The front end of a small underwater thruster's motor housing needs a closure that also takes the steering push. Datum: the housing's front face, on the shaft axis; x to starboard, y up.

- Housing: bore 60, outside radius 38, four M4 threads on radius 34 at 45°.
- The motor shaft's front bearing, 10 × 26 × 8, sits with its front face level with the datum.
- An actuator rod eye, 9 thick and centred on y = 0, swings on an upright 8 mm shoulder screw with M6 thread at x = 50, 6 ahead of the face. A 1 mm bush flange lies under the eye. It pushes and pulls fore and aft with up to 720 N.
- An M14 × 1.5 hose fitting brings oil and leads; its thread is 8 long.
- A zinc anode has an M5 stud 7 long.

Oil inside stands up to 35 kPa above the sea. Make 12 a year.

The seal spigot and bearing seat must share one axis, so both are turned; the outline with its steering horn is then milled. One piece of 6061 saves a bolted lever.

The spigot is 8 long with one groove for a 2.5 mm O-ring. The bearing seat lies inside it, which keeps the cap short. The flange is 12 thick.

The horn reaches x = 57 and is 19.5 high, from 5.5 to 25 below the axis, so the eye runs on its upper face. At its root, 720 N × 15 mm over 19.5 × 12² / 6 gives 23 MPa in bending. The eye's centre lies 15.25 mm above the horn's mid-height, so the force also twists the root: 720 N × 15.25 mm over 0.235 × 19.5 × 12² gives 17 MPa in shear. Together that is about 37 MPa, where 6061-T6 yields at 240 or more. The shoulder screw stands 6 deep in a close seat, which takes the bending off its thread. The push also pries at the flange, with about 490 N on the worst M4.

The hose thread stops 1.7 mm short of the flange's inner face; beyond its tap drill, a 10 mm way passes between bearing seat and O-ring groove.

CAD program (CadQuery, mm):

```python
"""Motor cap."""

import cadquery as cq

GROOVE_DEPTH = 2
GROOVE_W = 3.15
SPIGOT_PLAY = 0.08
BUTTON_STUD = 7
PIN_D = 8
BUSH_WALL = 1
TONGUE = 9
PIN_TAP = (6, 13.5)
PIN_SEAT = 6
LUG_FACE = TONGUE / 2 + BUSH_WALL
YAW_PIN = cq.Vector(50, 0, -66)
POD_R = 38
POD_BORE = 60
POD_SPAN = (-60, 80)
POD_SPIGOT = 8
POD_GROOVE = 2.8
MOTOR_CAP_T = 12
MOTOR_BEARING = (10, 26, 8)
PITCH = {3: 0.5, 4: 0.7, 5: 0.8, 6: 1, 8: 1.25, 10: 1.5, 12: 1.5, 14: 1.5, 16: 1.5, 20: 1.5, 24: 1.5}
CLEAR = {3: 3.4, 4: 4.5, 5: 5.5, 6: 6.6, 8: 9}


def tapped(point, size, depth):
    """A blind tapped hole that goes up from its mouth, with its core drilled two pitches deeper."""
    r, core = size / 2, round(size - PITCH[size] + 0.01, 1) / 2
    drilled = depth + 2 * PITCH[size]
    return (
        cq.Workplane("XZ", origin=point)
        .polyline([(0, 0), (r, 0), (r, depth), (core, depth), (core, drilled), (0, drilled + 0.6 * core)])
        .close()
        .revolve(360, (0, 0), (0, 1))
    )


def spigot(bore, length, *grooves):
    """The outside of a plug from its shoulder at z = 0 to its end, with O-ring grooves."""
    r, root = bore / 2 - SPIGOT_PLAY / 2, bore / 2 - GROOVE_DEPTH
    return [(r, 0), *(p for z in grooves for p in ((r, z), (root, z), (root, z + GROOVE_W), (r, z + GROOVE_W))), (r, length - 0.8), (r - 0.8, length)]


POD_SCREW_R = (POD_R + POD_BORE / 2) / 2
POD_PLUG = spigot(POD_BORE, POD_SPIGOT, POD_GROOVE)
MOTOR_PORT = (0, 20.5, -MOTOR_CAP_T)
MOTOR_ANODE = (0, -19, -MOTOR_CAP_T)

# the yaw horn
horn = (
    cq.Workplane("XY", origin=(0, -25, -MOTOR_CAP_T))
    .box(YAW_PIN.x + 7, 25 - LUG_FACE, MOTOR_CAP_T, centered=False)
    .edges("|Z").edges(">X and <Y").fillet(5)
    .edges("|Z").edges(">X and >Y").fillet(1)
)

flange = (
    cq.Workplane("XY", origin=(0, 0, -MOTOR_CAP_T))
    .circle(POD_R)
    .extrude(MOTOR_CAP_T)
    .union(horn)
    .edges("|Z")
    .filter(lambda e: abs((e.Center().x ** 2 + e.Center().y ** 2) ** 0.5 - POD_R) < 0.01 and e.Center().y < -1)
    .fillet(3.2)
)

plug = cq.Workplane("XZ").polyline([(0, 0), *POD_PLUG, (0, POD_SPIGOT)]).close().revolve(360, (0, 0), (0, 1))

bearing_r = MOTOR_BEARING[1] / 2
bearing_seat = (
    cq.Workplane("XZ")
    .polyline([
        (0, POD_SPIGOT),
        (bearing_r + 0.5, POD_SPIGOT),
        (bearing_r, POD_SPIGOT - 0.5),
        (bearing_r, -0.1),
        (11, -0.1),
        (11, -2),
        (0, -2),
    ])
    .close()
    .revolve(360, (0, 0), (0, 1))
)

cap = flange.union(plug).cut(bearing_seat)

# clearance holes for the cap screws
cap = cap.copyWorkplane(cq.Workplane("XY")).polarArray(POD_SCREW_R, 45, 360, 4).hole(CLEAR[4], MOTOR_CAP_T)

# the motor port, its way through the spigot, and the anode's tap
cap = cap.copyWorkplane(cq.Workplane("XY", origin=(MOTOR_PORT[0], MOTOR_PORT[1], POD_SPIGOT))).hole(10)
cap = cap.cut(tapped(MOTOR_PORT, 14, 10.3)).cut(tapped(MOTOR_ANODE, 5, BUTTON_STUD + 1.5))

# An actuator pin's shoulder stands in an H7 seat, which bears its bending; the thread only keeps it there.
cap = cap.copyWorkplane(
    cq.Workplane("ZX", origin=(YAW_PIN.x, -LUG_FACE, YAW_PIN.z - POD_SPAN[0]))
).cboreHole(PIN_TAP[0], PIN_D, PIN_SEAT)

result = cap
```
